Two openings in the sloping nose of an engine housing need covers, and I'd like one cover for both. Behind one are the batteries, opened now and then. Behind the other are the dipstick and filters, opened every day by hand, without tools.

Each opening is 610 mm wide and 345 mm high, in flat 3 mm sheet. Measured from its edges, the sheet stays flat for about 50 mm above and 32 mm below. The openings are side by side, with 95 mm of sheet between them.

Rain and hose water run down the nose and should mostly stay out. One person lifts the cover off and puts it aside. Two per machine, 80 a year.

A flat cover that laps over the sheet on all sides sheds water without a fold or a seal. I cut it from 3 mm S235, 690 × 381 mm, and paint it. It weighs about 6.2 kg, light enough for one person.

The lap is 18 mm above and below, which fits the 32 mm of flat sheet at the lower edge. At the sides it is 40 mm, because the fixings sit there, outside the opening. Two covers side by side use 80 of the 95 mm between the openings and leave a gap of 15 mm.

There are four 9 mm holes, 650 mm apart across and 295 mm apart in height. They take M8 hand knobs on the daily hatch and M8 screws on the other, so the same cover serves both. The holes are symmetrical, so it fits either way up. Corners are rounded to 15 mm, kinder to hands.

The model, in build123d:

```python
"""Battery hatch. The engine hatch beside it is the same.

X is taken from the machine's middle, and Y runs down the slope from the bend above the opening."""

from build123d import *

def grid(xs, ys):
    return [(x, y) for x in xs for y in ys]


CLEAR = {4: 4.5, 6: 6.6, 8: 9, 10: 11, 12: 13.5, 16: 17.5, 20: 22, 24: 26}  # clearance holes, ISO 273
SKIN_T = 3
BATTERY_HATCH = (545, 1155, 55, 400)
HATCH_LAP = 18
HATCH_EAR = 40


def corners(x0, x1, y0, y1):
    return [(x0, y0), (x1, y0), (x1, y1), (x0, y1)]


def outline(points):
    """A face through corners (x, y), or (x, y, radius) where the corner is rounded."""
    area = sum(a[0] * b[1] - a[1] * b[0] for a, b in zip(points, [*points[1:], points[0]]))
    with BuildSketch() as sketch:
        Polygon(*(p[:2] for p in points[::1 if area > 0 else -1]), align=None)
        for x, y, radius in (p for p in points if len(p) == 3):
            fillet(sketch.vertices().sort_by_distance((x, y, 0))[0], radius)
    return sketch.sketch


def opening(window):
    return window if isinstance(window, Sketch) else outline(window)


def plate(points, t, *holes, windows=()):
    """A flat piece on XY. holes: (diameter, centres); windows: further outlines, or sketches."""
    with BuildPart() as part:
        with BuildSketch():
            add(outline(points))
            for window in windows:
                add(opening(window), mode=Mode.SUBTRACT)
            for d, centres in holes:
                with Locations(*centres):
                    Circle(d / 2, mode=Mode.SUBTRACT)
        extrude(amount=t)
    return part.part


def rounded(x0, x1, y0, y1, r):
    return [(*p, r) for p in corners(x0, x1, y0, y1)]


def hatch_screws(hatch):
    x0, x1, start, end = hatch
    return grid((x0 - HATCH_EAR / 2, x1 + HATCH_EAR / 2), (start + 25, end - 25))


hatch = BATTERY_HATCH

x0, x1, start, end = hatch

result = plate(rounded(x0 - HATCH_EAR, x1 + HATCH_EAR, start - HATCH_LAP, end + HATCH_LAP, 15), SKIN_T, (CLEAR[8], hatch_screws(hatch)))
```
